This housing carries a servo motor on its gearbox and holds the front bearing, shaft seal and brake; 500 are needed a year. From the mounting face, the gearbox has a 36 H7 bore 12 mm deep, four M6 threads on an 80 mm circle at 45 degrees and a 36 x 2.5 O-ring; behind it come a 40 x 12 bearing behind a circlip, from 5 to 17 mm, and a 54 mm brake that clamps it and takes three M3 screws on a 48 mm circle, one of them level with the axis on the left as seen from the rear. The next housing, 70 mm square with corner flutes, starts at 41 mm and has a 60 mm bore for a 57 x 1.5 O-ring, M4 threads on a 68 mm circle, 30 degrees from level, and a 3 mm dowel that stands out 3.5 mm, 33.7 mm from the axis and 19 degrees above level on the right; the bearing carries 750 N across and 205 N along, behind a 13 x 24 x 7 oil seal.

Bearing, seal, pilot and rear spigot must share one axis, so the part is turned at both ends from 6061 square bar, then milled and drilled. At 500 a year a casting would still need all these cuts.

The flange is 72 mm square and 10 mm thick. The pilot is 9 mm long and narrows to 34.2 mm at its tip as a lead-in. Round it, a recess 2 mm deep squeezes the 2.5 mm O-ring by a fifth. The seal sits in the pilot's end.

The bearing's seat ends 0.2 mm short of its outer ring, so the brake clamps the ring and not the housing. A 28 mm chamber ahead of the bearing gives the circlip room to turn.

The M4 heads lie in counterbores 6.5 mm deep, below the mounting face. The rear spigot is 6 mm long, with a 57.6 mm groove that squeezes its O-ring by a fifth. Four blind 7 mm holes take out weight where no screw runs.

CAD program (FreeCAD, mm):

```python
"""Front housing."""

import math

import FreeCAD as App
import Part
from FreeCAD import Vector

FRAME = 70
FLUTE_DEPTH, FLUTE_R, LIP_R = 12.5, 6.5, 2.5
FLANGE, FLANGE_T, FLANGE_R = 72, 10, 6
FRONT_L = 41
MOUNT_PCD, MOUNT_D, MOUNT_ANGLES = 80, 7, (45, 135, 225, 315)
TIE_PCD, TIE_ANGLES = 68, (30, 150, 210, 330)
TIE_CBORE, FRONT_CBORE_L = 7.5, 6.5
PILOT_D, PILOT_L, PILOT_LEAD, PILOT_TIP_D = 36, 9, 2.5, 34.2  # h6 in the gearbox
RECESS_D, RECESS_L = 44, 2  # face groove for an O-ring 36 x 2.5
EDGE = 0.4
M4_CLEAR = 4.5
TAP_DRILL = {3: 2.5, 4: 3.3, 5: 4.2}
SPIGOT_BORE, SPIGOT_PLAY = 60, 0.05
FRONT_SPIGOT_L = 6
SEAL_GROOVE_D, SEAL_GROOVE_W, SEAL_GROOVE_IN = 57.6, 2, 2  # for an O-ring 57 x 1.5
LIGHTEN_D, LIGHTEN_L = 7, 30  # blind holes from the rear, at COVER_ANGLES, that take out weight
DOWEL_AT = 33.7
DOWEL_ANGLE = 19
DOWEL_CLEAR = 3.2
DOWEL_IN = 4.5
SEAL_OD = 24
SEAL_BORE_L = 7.3
THROAT_D, CLIP_ROOM_D, CLIP_ROOM_Z = 18, 28, 1
FRONT_BEARING = (17, 40, 12, 24.4)  # 6203 C3, the locating bearing: bore, outside, width, over the inner ring
FRONT_BEARING_Z, RING_PROUD = 5, 0.2  # its outer ring stands proud of the seat at every tolerance, so the brake clamps it
FRONT_ROOM_D = 54.6
BRAKE_Z, BRAKE_D, BRAKE_PILOT_L, BRAKE_PLAY = FRONT_BEARING_Z + FRONT_BEARING[2], 54, 8, 0.05
BRAKE_PCD = 48
BRAKE_SCREW_ANGLES = (60, 180, 300)
BRAKE_TAP, BRAKE_DRILL = 10.5, 12.5
COVER_ANGLES = (60, 120, 240, 300)


def polar(r, angle):
    return r * math.cos(math.radians(angle)), r * math.sin(math.radians(angle))


def circle_of(pcd, angles):
    return [polar(pcd / 2, a) for a in angles]


def half_section(points):
    """A closed outline of (diameter, z) points, to revolve about z."""
    outline = [Vector(d / 2, 0, z) for d, z in points]
    return Part.Face(Part.makePolygon(outline + outline[:1]))


def turned(points):
    """The solid that a half section sweeps about z."""
    return Part.makeSolid(half_section(points).revolve(Vector(0, 0, 0), Vector(0, 0, 1), 360).Shells[0])


def drill_point(d):
    return d / 2 * math.tan(math.radians(20))


def tapped_holes(spots, z, way, size, tap, drill):
    """Blind threads, plain at the major diameter, from the face at z toward way (1 or -1)."""
    core = TAP_DRILL[size]
    hole = turned([(0, 0), (size, 0), (size, way * tap), (core, way * tap), (core, way * drill), (0, way * (drill + drill_point(core)))])
    return [hole.translated(Vector(x, y, z)) for x, y in spots]


def blind_hole(d, depth):
    """A drilled hole from z = 0 toward +z."""
    return turned([(0, 0), (d, 0), (d, depth), (0, depth + drill_point(d))])


def body_corners():
    """The fluted square as (x, y, radius) corners, anticlockwise."""
    side, wall = FRAME / 2, FRAME / 2 - FLUTE_DEPTH
    quarter = [(side, wall, LIP_R), (wall, wall, FLUTE_R), (wall, side, LIP_R)]
    return [(x * c - y * s, x * s + y * c, r) for c, s in ((1, 0), (0, 1), (-1, 0), (0, -1)) for x, y, r in quarter]


def rounded_outline(corners):
    """A face with right-angled corners, each rounded to its radius."""
    points = [Vector(x, y, 0) for x, y, _ in corners]
    arcs = []
    for i, (_, _, r) in enumerate(corners):
        p = points[i]
        back = (points[i - 1] - p).normalize()
        ahead = (points[(i + 1) % len(points)] - p).normalize()
        middle = p + (back + ahead) * (r * (1 - math.sqrt(0.5)))
        arcs.append((p + back * r, middle, p + ahead * r))
    edges = []
    for i, (start, middle, end) in enumerate(arcs):
        edges.append(Part.LineSegment(arcs[i - 1][2], start).toShape())
        edges.append(Part.Arc(start, middle, end).toShape())
    return Part.Face(Part.Wire(edges))


def spigot_points(root, length, way):
    """(diameter, z) along a spigot with its O-ring groove, from the root to the tip."""
    d, tip = SPIGOT_BORE - SPIGOT_PLAY, root + way * length
    near, far = tip - way * (SEAL_GROOVE_IN + SEAL_GROOVE_W), tip - way * SEAL_GROOVE_IN
    return [(d, root), (d, near), (SEAL_GROOVE_D, near), (SEAL_GROOVE_D, far), (d, far), (d, tip - way * EDGE), (d - 2 * EDGE, tip)]


DOWEL_SPOT = polar(DOWEL_AT, DOWEL_ANGLE)


def front_bore_points():
    """(diameter, z) through brake room, brake pilot, bearing seat and the circlip's room, from the rear."""
    end, seat, pilot = FRONT_L + FRONT_SPIGOT_L, FRONT_BEARING[1], BRAKE_D + BRAKE_PLAY
    entry, floor = BRAKE_Z + BRAKE_PILOT_L, BRAKE_Z - RING_PROUD
    return [(FRONT_ROOM_D + 2 * EDGE, end), (FRONT_ROOM_D, end - EDGE), (FRONT_ROOM_D, entry + 1), (pilot, entry), (pilot, floor),
            (seat + 2 * EDGE, floor), (seat, floor - EDGE), (seat, FRONT_BEARING_Z), (CLIP_ROOM_D, FRONT_BEARING_Z), (CLIP_ROOM_D, CLIP_ROOM_Z), (THROAT_D, CLIP_ROOM_Z)]


def seal_bore_points():
    floor = SEAL_BORE_L - PILOT_L
    return [(SEAL_OD + EDGE * 1.5, -PILOT_L), (SEAL_OD, -PILOT_L + 2 * EDGE), (SEAL_OD, floor), (THROAT_D, floor)]


housing = Part.makeBox(FLANGE, FLANGE, FLANGE_T, Vector(-FLANGE / 2, -FLANGE / 2, 0))
housing = housing.makeFillet(FLANGE_R, [e for e in housing.Edges if abs(e.CenterOfMass.z - FLANGE_T / 2) < 0.01])
housing = housing.makeChamfer(EDGE / 2, [e for e in housing.Edges if e.CenterOfMass.z < 0.01])

body = rounded_outline(body_corners()).extrude(Vector(0, 0, FRONT_L - FLANGE_T))
housing = housing.fuse(body.translated(Vector(0, 0, FLANGE_T))).removeSplitter()
housing = housing.cut(Part.makeCylinder(RECESS_D / 2, RECESS_L))

pilot = turned([(0, RECESS_L), (PILOT_D, RECESS_L), (PILOT_D, PILOT_LEAD - PILOT_L), (PILOT_TIP_D, -PILOT_L), (0, -PILOT_L)])
spigot = turned([(0, FRONT_L), *spigot_points(FRONT_L, FRONT_SPIGOT_L, 1), (0, FRONT_L + FRONT_SPIGOT_L)])
housing = housing.fuse(pilot).fuse(spigot).removeSplitter()
housing = housing.cut(turned([(0, FRONT_L + FRONT_SPIGOT_L), *front_bore_points(), *seal_bore_points()[::-1], (0, -PILOT_L)]))

for x, y in circle_of(MOUNT_PCD, MOUNT_ANGLES):
    spot = Vector(x, y, 0)
    housing = housing.cut(Part.makeCylinder(MOUNT_D / 2, FLANGE_T, spot))
    housing = housing.cut(Part.makeCone(MOUNT_D / 2 + EDGE, MOUNT_D / 2, EDGE, spot))

for x, y in circle_of(TIE_PCD, TIE_ANGLES):
    spot = Vector(x, y, 0)
    housing = housing.cut(Part.makeCylinder(M4_CLEAR / 2, FRONT_L, spot))
    housing = housing.cut(Part.makeCylinder(TIE_CBORE / 2, FRONT_CBORE_L, spot))
    housing = housing.cut(Part.makeCone(TIE_CBORE / 2 + EDGE / 2, TIE_CBORE / 2, EDGE / 2, spot))

for hole in tapped_holes(circle_of(BRAKE_PCD, BRAKE_SCREW_ANGLES), BRAKE_Z - RING_PROUD, -1, 3, BRAKE_TAP, BRAKE_DRILL):
    housing = housing.cut(hole)

flip = App.Rotation(Vector(1, 0, 0), 180)
dowel_hole = blind_hole(DOWEL_CLEAR, DOWEL_IN)
dowel_hole.Placement = App.Placement(Vector(*DOWEL_SPOT, FRONT_L), flip)
housing = housing.cut(dowel_hole)

for x, y in circle_of(TIE_PCD, COVER_ANGLES):
    lighten_hole = blind_hole(LIGHTEN_D, LIGHTEN_L)
    lighten_hole.Placement = App.Placement(Vector(x, y, FRONT_L), flip)
    housing = housing.cut(lighten_hole)

result = housing.removeSplitter()
Part.show(result)
```
